- One of two beams under each tray of a serving robot, from the front support to the rear column.
- Datum: underside of the tray's floor, and the column's centre; distances run forward from it.
- Column: 40 mm deep. M5 threads in its side 10 mm ahead and 10 mm down, and 10 mm behind and 34 mm down. Before screwing, the beam stands 0.6 mm off this side, to allow for coat and tube.
- Front support: a 2 mm angle. Its upright leg's rear face is at 393 mm; its level leg lies under the floor back to 370 mm.
- Two 2 mm cross ribs at 125 and 265 mm, 28 mm deep, slotted from below to half depth.
- Dish room: nothing lower than 50 mm.
- Load: half of 20 kg, spread. A guest may also lean on the tray's side edge with 200 N.
- 1,800 a year.

A web on edge is the lightest beam here: 2 mm S235, laser-cut, 413 mm long and 28 mm deep, welded under the floor. The last 70 mm at the column stay unwelded, so that the screws can spring the web in against the column.

Two slots, 2.3 mm wide and 14.2 mm deep, open upward and interlock with the ribs, so the frame locates itself for welding. They leave 13.8 mm of depth. With 98 N spread over 385 mm, the moment is 4,700 N mm and the stress at most 74 MPa, even without the floor. The leaning guest twists the whole tray, and floor and ribs share that load, so it must be tested on a finished tray.

The front end is stepped to tuck under the angle's level leg.

At the column the web deepens to 44 mm over a 55 mm slope. Only there is there room for the lower screw, and two screws set diagonally, 31 mm apart, keep the tray from tilting. The holes are 6.6 mm for M5, to take up welding error.

The model, in OpenSCAD:

```openscad
// Tray bearer. From the side: it tucks into the tray angle in front, and deepens beside the column.
//
// x runs to the rear from the robot's middle, with the column's centre at x = 225; y = 0 is the underside of the floor.

$fn = 96;

SHEET = 2;  // web, ribs and angle
CLEARANCE_6 = 6.6;
FLAT_HEAD = [10, 1];  // diameter and thickness of a rivet nut's head; the angle stands that thickness behind BACK_Y
BACK_Y = -171;
BACK_T = FLAT_HEAD[1];
ANGLE = [400, 25, 32];  // length, width and depth
BEARER_H = 28;
BEARER_HAUNCH = [44, 55];  // depth at the column, and length of the slope
BEARER_SCREWS = [[-10, 10], [10, 34]];  // behind the column's middle, and below the floor
RIB_ROWS = [-40, 100];
HALF_LAP = [SHEET + 0.3, BEARER_H / 2 + 0.2];
COLUMN = [80, 40];
COLUMN_Y = 225;
HAUNCH_R = 6;  // rounding of the haunch's lower corners

front = BACK_Y + BACK_T + SHEET;
step = BACK_Y + BACK_T + ANGLE[1] + 0.5;
rear = COLUMN_Y + COLUMN[1] / 2;
depth = BEARER_HAUNCH[0];
slope = BEARER_HAUNCH[1];
slope_angle = atan((depth - BEARER_H) / slope);

function arc(centre, r, start, end, steps = 24) =
    [for (i = [0 : steps])
        let (a = start + (end - start) * i / steps)
        centre + r * [cos(a), sin(a)]];

module side() {
    polygon(concat(
        [[front, -2 * SHEET], [front, -ANGLE[1]], [step, -BEARER_H],
         [rear - COLUMN[1] - slope, -BEARER_H]],
        arc([rear - COLUMN[1] + HAUNCH_R * tan(slope_angle / 2), HAUNCH_R - depth],
            HAUNCH_R, -90 - slope_angle, -90),
        arc([rear - HAUNCH_R, HAUNCH_R - depth], HAUNCH_R, -90, 0),
        [[rear, 0], [step, 0], [step, -SHEET], [front + SHEET, -SHEET]]
    ));
}

module bearer() {
    linear_extrude(height = SHEET, center = true)
        difference() {
            side();
            for (y = RIB_ROWS)
                translate([y, 0])
                    square([HALF_LAP[0], 2 * HALF_LAP[1]], center = true);
            for (screw = BEARER_SCREWS)
                translate([COLUMN_Y + screw[0], -screw[1]])
                    circle(d = CLEARANCE_6);
        }
}

bearer();
```
